Two fixed rollers run against the inside of one rail and set an inspection trolley's sideways position. Each hangs from the frame on a post, which is what you are designing. Forty a year.

Use the roller's vertical axis as x = 0, with x growing toward the rail, and heights below the frame pad.
- Pad: 9 mm clearance holes at x = 5 and 35, with a reamed 5 mm dowel hole at x = 20. Screws are M8, from above. Its face runs from x = −5 to x = 97.
- Stand-off insulator below the post: its top is 68 mm under the pad and 32 mm across, with an M8 hole tapped 17 mm deep on the roller's axis.
- The rail touches the roller 162.5 mm under the pad, and pushes it away from the rail with up to 300 N.

The position must return after the post has been off. Water and grit reach it.

The rail's push makes 300 N × 162.5 mm = 49 N m at the pad. It tips the post about the pad's edge away from the rail, so the screws should lie far toward the rail. With that edge at x = −5, they are 10 and 40 mm from it, and the outer one pulls about 1150 N. The post's last 11 mm, out to x = −16, bear on nothing.

That gives the shape: 61 mm wide at the pad, tapering to the insulator's 32 mm at the foot. It is laser cut from 15 mm 6061-T6 plate, with its width along the push. The laser leaves 1 mm on the top and foot edges, which are then milled square: an edge 0.3 mm out over the 15 mm would tilt the roller by more than 1°. At the foot, 300 N × 94.5 mm = 28 N m over 2.6 cm³ is 11 MPa.

All the threads are in the plate's edges: two M8, 18 mm deep, above, and one M8, 20 mm deep, below for the M8 × 30 set screw that joins the insulator, with 15 mm in each. Between the upper two a reamed hole grips a 5 mm dowel, which brings the post back to its place. A jig guides all the drilling.

The part in build123d (millimetres):

```python
"""Datum post."""

from collections import namedtuple
from functools import cache
from build123d import *

Y = Vector(0, 1, 0)
BOTTOM = 170
PAD_Z = BOTTOM - 2
ROLLER_Z = 1
ROLLER_SEAT = 19
ROLLER_SPACER = 30
INSULATOR_H = 50
INSULATOR_FACE = 32
INSULATOR_Z = ROLLER_Z + ROLLER_SEAT + ROLLER_SPACER
GUIDE_FOOT, GUIDE_T = INSULATOR_Z + INSULATOR_H, 15
DATUM_SCREWS = (5, 35)
PITCH = {3: 0.5, 4: 0.7, 5: 0.8, 6: 1, 8: 1.25, 12: 1.75}
DRIVE_FIT = -0.02
Bore = namedtuple("Bore", "at along d depth kind blind sink", defaults=("drill", False, 0))


def drill(bores):
    """Cuts holes into the part being built. A blind one ends in the drill's point, a tapped one three pitches deeper."""
    for kind in dict.fromkeys(b[2:] for b in bores):
        d, depth, how, blind, sink = kind
        core, deep = (d - PITCH[d], depth + 3 * PITCH[d]) if how == "tap" else (d - 0.2, depth + 1) if how == "ream" else (d, depth)
        outline = [(0, 0), (sink / 2, 0), (d / 2, (sink - d) / 2)] if sink else [(0, 0), (d / 2, 0)]
        outline += [(d / 2, depth)] + [(core / 2, depth), (core / 2, deep)] * (blind and deep > depth)
        outline += [(0, deep + 0.3 * core if blind else depth)]
        tool = drill_shape(tuple(outline))
        with Locations(*[Plane(b.at, z_dir=b.along) for b in bores if b[2:] == kind]):
            add(tool, mode=Mode.SUBTRACT)


def turned(outline):
    """A solid of revolution about z from (radius, z) points."""
    with BuildPart() as part:
        with BuildSketch(Plane.XZ):
            with BuildLine():
                Polyline(*outline, close=True)
            make_face()
        revolve(axis=Axis.Z)
    return part.part


drill_shape = cache(turned)


def rounded(corners):
    """A flat outline from (x, y) or (x, y, radius) corners."""
    with BuildSketch() as sketch:
        with BuildLine():
            Polyline(*[c[:2] for c in corners], close=True)
        make_face()
        for c in corners:
            if len(c) > 2 and c[2]:
                fillet(sketch.vertices().sort_by_distance((c[0], c[1], 0))[0], c[2])
    face = sketch.face()
    return face if face.normal_at().Z > 0 else -face


DATUM_DOWEL = sum(DATUM_SCREWS) / 2
DATUM_TAPS = [Bore((x, PAD_Z, GUIDE_T / 2), -Y, 8, 18, "tap", True) for x in DATUM_SCREWS] + [Bore((0, GUIDE_FOOT, GUIDE_T / 2), Y, 8, 20, "tap", True)]
DATUM_PIN = Bore((DATUM_DOWEL, PAD_Z, GUIDE_T / 2), -Y, 5 + DRIVE_FIT, 12, blind=True)

# Carries a fixed roller under the frame's pad: x from the roller's axis toward the rail, y up, with the pad's underside at y = 168
reach, foot = DATUM_SCREWS[1] + 10, INSULATOR_FACE / 2
with BuildPart() as part:
    extrude(rounded([(-foot, GUIDE_FOOT), (foot, GUIDE_FOOT), (reach, PAD_Z - 30, 20), (reach, PAD_Z, 1), (-foot, PAD_Z, 1)]), amount=GUIDE_T)
    drill([*DATUM_TAPS, DATUM_PIN])

result = part.part
```
